Each flank of a guide robot's bell-shaped skirt has a large opening, and this part closes it flush with the skirt's outside; two per robot make 1,000 a year. Heights count from the floor, and y runs front to back from the skirt's vertical axis: the seam line is symmetrical, with corners at y ±142, z 221 (radius 46), y ±96, z 610 (radius 400) and y ±52, z 765 mm (radius 45), and the skirt's edge stands 0.4 mm outside it. The skirt is round about the vertical axis, its outside running through radius 273 at z 116, 231 at 255, 187 at 475, 160 at 700 and 135 at 800 mm, with the three inner corners blended by arcs of 1,200 and 1,800 mm (hollow) and 900 mm (bulging); the part is held from inside, must show no fastener, and only meets knocks from bags and knees.

A panel about 272 mm wide and 543 mm high, with a smooth double curve and no detail, suits vacuum forming. At 1,000 a year a plug costs far less than a mould of that size. I form it from ABS over a plug with the skirt's own flank less the 3 mm wall, cut it out on the mill and paint it.

The outside follows the skirt's surface exactly, so the trim over the seam lies flat on both sides. The wall is 3 mm.

I cut the edge 0.4 mm inside the seam line. With the skirt's 0.4 mm on the other side, that leaves an even gap of 0.8 mm all round.

There are no holes, since the fixings are bonded to the back. The outline is symmetrical front to back, so the same panel fits the left and the right flank, and one plug is enough.

The model, in CadQuery:

```python
"""Side panel."""

import cadquery as cq

FORMED = 3
SEAM = 0.8
BASE_R = 276
SKIRT = [(273, 116, 0), (231, 255, -1200), (187, 475, -1800), (160, 700, 900), (135, 800, 0)]
PANEL = [(142, 221, 46), (96, 610, 400), (52, 765, 45)]  # half width, height and radius of the side panel's corners


def beside(line, out):
    """The corners of a polyline that runs out to the right of this one."""
    points = [cq.Vector(*p[:2]) for p in line]
    normals = [(b - a).normalized().cross(cq.Vector(0, 0, 1)) for a, b in zip(points, points[1:])]
    corners = [p + (a + b) * (out / (1 + a.dot(b))) for p, a, b in zip(points, normals[:1] + normals, normals + normals[-1:])]
    return [(p.x, p.y) for p in corners]


def bell_profile(out):
    """Half the skirt's section in radius and height, its flank moved outward by out: straights, and the arcs that blend them."""
    points = beside(SKIRT, out)
    foot, top = points[0], points[-1]
    profile = cq.Sketch().polygon([*points, (0, top[1]), (0, foot[1]), foot])
    for p, (r, z, blend) in zip(points[1:-1], SKIRT[1:-1]):
        corner = cq.selectors.NearestToPointSelector((*p, 0))
        profile = profile.vertices(corner).fillet(abs(blend + out)).reset()
    return profile


def bell(out):
    """The skirt as a solid, grown by out."""
    return cq.Workplane("YZ").placeSketch(bell_profile(out)).revolve(360, (0, 0, 0), (0, 1, 0))


def side_blank(grow):
    """The side panel's outline in y and z, grown and run out along x."""
    points = [(y, z) for y, z, r in PANEL] + [(-y, z) for y, z, r in PANEL[::-1]]
    blank = cq.Workplane("YZ").polyline(points).close().offset2D(grow).extrude(BASE_R)
    for y, z, r in PANEL:
        blank = blank.edges("|X").filter(lambda e: abs(e.Center().z - z) < 1).fillet(r + grow)
    return blank


panel = side_blank(-SEAM / 2).intersect(bell(0)).cut(bell(-FORMED))

result = panel
```
